We need something to close the gap round a robot's column where it leaves the body, so that particles from the drives stay below. The column is anodised aluminium, 101 mm in diameter. It slides up and down by 191 mm at up to 457 mm/s and turns at 360 deg/s.

It passes through 103 mm holes in two plates, and may stand anywhere within them. Between the plates is a round room of 112 mm diameter; with its floor at zero, its roof is at 6 mm. Your part lives there.

Clean-room air, 20 to 24 °C, no grease. Drag on the column should be next to nothing. 200 a year.

The column can stand 1 mm off centre, so a fixed ring would need a gap of that size all round. I let the ring float instead. It is 110 mm outside in the 112 mm room and can follow the column by that same 1 mm, while still covering the 103 mm holes.

Its bore is 101.4 mm, which leaves 0.2 mm a side. A lip that touches would seal better, but it would drag and wear. At 5.7 mm high the ring has 0.3 mm of play under the roof and cannot be pinched.

It will brush the column now and then, so it is PTFE, which slides dry and does not scratch anodising. PTFE changes size markedly near 20 °C, so the bore must be measured at the clean room's temperature. Chamfers of 0.8 mm at both ends of the bore lead the column in.

It is turned from tube, as 200 rings don't pay for a mould.

The model, in build123d:

```python
"""Column seal."""

from build123d import *

COLUMN_D = 101
SEAL_ROOM_D, SEAL_ROOM_H, FLANGE_SPIGOT = 112, 9, 3


def half_section(profile):
    """The face to revolve, from corners (diameter, z) or (diameter, z, chamfer)."""
    return Face(Wire.make_polygon([(r, 0, z) for r, z in chamfered(profile)]))


def chamfered(profile):
    corners, points = [Vector(p[0] / 2, p[1]) for p in profile], []
    for k, (corner, given) in enumerate(zip(corners, profile)):
        neighbours = (corners[k - 1], corners[(k + 1) % len(corners)])
        points += [corner + (n - corner).normalized() * given[2] for n in neighbours] if len(given) > 2 else [corner]
    return [(p.X, p.Y) for p in points]


SEAL_H = SEAL_ROOM_H - FLANGE_SPIGOT - 0.3
COLUMN_SEAL = [(COLUMN_D + 0.4, SEAL_H, 0.8), (SEAL_ROOM_D - 2, SEAL_H, 0.3), (SEAL_ROOM_D - 2, 0, 0.3), (COLUMN_D + 0.4, 0, 0.8)]
profile = COLUMN_SEAL

with BuildPart() as piece:
    revolve(half_section(profile), Axis.Z)

result = piece.part
```
